A mains-powered bench tester, also used in a 19-inch rack, needs a lid that comes off only with a tool, for access to its fuses.

Heights are from the case's underside, depths from the front panel's face, sideways places from the middle.

- Side walls: 445 mm apart outside, tops at height 130.8. Their air vents reach height 121 and must stay open; they admit the cooling air.
- Rack opening: 450 mm.
- Front: the panel's top flange ends at depth 25. A ramped ledge under it, 280 mm long, carries the lid's underside at height 130.8 and runs back to depth 35.
- Two separate tongues, fixed under the lid at depths 28 to 42, hook below that flange.
- Rear panel: outer face at depth 380; M3 threads at height 120.8, at -180, 0 and 180 mm. Fan guards reach height 112.
- The lid must be earthed through the rear panel.
- Powder and bending scatter need 0.5 mm a side.
- A hand may lean on the middle of its front edge with 100 N.
- Mass at most 2 kg; 3,000 a year.

I make the lid from one 1.2 mm DC01 sheet, laser cut, bent and powder coated, which needs no press tool at 3,000 a year. The top weighs about 0.448 x 0.355 x 0.0012 x 7,850 = 1.5 kg; at 2 mm it would be 2.5 kg, over the limit.

The sides fold down over the walls with 0.55 mm of play each. That makes 445 + 2 x (0.55 + 1.2) = 448.5 mm, which still passes the rack opening. These lips are 7.5 mm high and end 3.5 mm above the vents.

The front edge stays flat, because a lip folded down there would strike the ledge. It lies at depth 26, 1 mm behind the panel's flange, and the ledge supports it under a leaning hand.

At the rear a flange lies on the panel's outer face and ends at height 114.8, clear of the fan guards. It has three 3.4 mm holes for M3 screws. Serrated washers under their heads bite on faces masked from the powder, and so earth the lid.

As the air enters at the sides, the top has no openings.

CAD program (build123d, mm):

```python
"""Cover."""

from build123d import *

DOWN = (0, 0, -1)
REAR = (0, 1, 0)
ON = (Align.CENTER, Align.CENTER, Align.MIN)
SIDES = (-1, 1)
SHEET = 1.2  # chassis, cover, rear panel and inner walls
BEND = 1  # inside radius
SHEET_R = SHEET + BEND  # outside radii
CASE_PLAY = 0.55  # a side, where one folded piece slides into another: 0.14 of powder and 0.3 of bending scatter fit into it
FLANGE = 16  # screwed flanges
FLANGE_HOLE = 10  # from the lid's underside down to the screw holes
CLEAR = {3: 3.4, 4: 4.5}
CASE_W = 445
CASE_D = 380
CASE_H = 132
WALL_H = CASE_H - SHEET
PANEL_FLANGE = 25
COVER_Y = PANEL_FLANGE + 1
COVER_LIP = 7.5
COVER_W = CASE_W + 2 * (SHEET + CASE_PLAY)
COVER_SCREW_X = (-180, 0, 180)
COVER_SCREW_Z = WALL_H - FLANGE_HOLE


def rect(x0, x1, y0, y1):
    """A rectangle by its edges, in the open sketch."""
    return Polygon((x0, y0), (x1, y0), (x1, y1), (x0, y1), align=None)


def fold(corner, out, way, leg, length, t=SHEET, r=BEND):
    """A square bend and its flange. corner: the middle of the outside corner; out: along the sheet toward it; way: along the flange."""
    with BuildSketch(Plane(corner, out, Vector(out).cross(Vector(way)))) as section:
        with Locations((-r - t, r + t)):
            Circle(r + t)
            Circle(r, mode=Mode.SUBTRACT)
        Rectangle(r + t, r + t, align=(Align.MAX, Align.MIN), mode=Mode.INTERSECT)
        if leg > r + t:
            rect(-t, 0, r + t, leg)
    extrude(section.sketch, amount=length / 2, both=True)


def pierce(points, way, d, t=SHEET):
    """Round holes from points on one face of a sheet, through it along way."""
    with Locations(*[Plane(point, z_dir=way).location for point in points]):
        Cylinder(d / 2, t, align=ON, mode=Mode.SUBTRACT)


rear = CASE_D - BEND
with BuildPart() as cover:
    with BuildSketch(Plane.XY.offset(WALL_H)):
        rect(SHEET_R - COVER_W / 2, COVER_W / 2 - SHEET_R, COVER_Y, rear)
    extrude(amount=SHEET)
    for side in SIDES:
        fold((side * COVER_W / 2, (COVER_Y + rear) / 2, CASE_H), (side, 0, 0), DOWN, COVER_LIP, rear - COVER_Y)
    fold((0, CASE_D + SHEET, CASE_H), REAR, DOWN, FLANGE + SHEET, COVER_W - 2 * SHEET_R - 2 * SHEET)
    pierce([(x, CASE_D, COVER_SCREW_Z) for x in COVER_SCREW_X], REAR, CLEAR[3])

result = cover.part
```
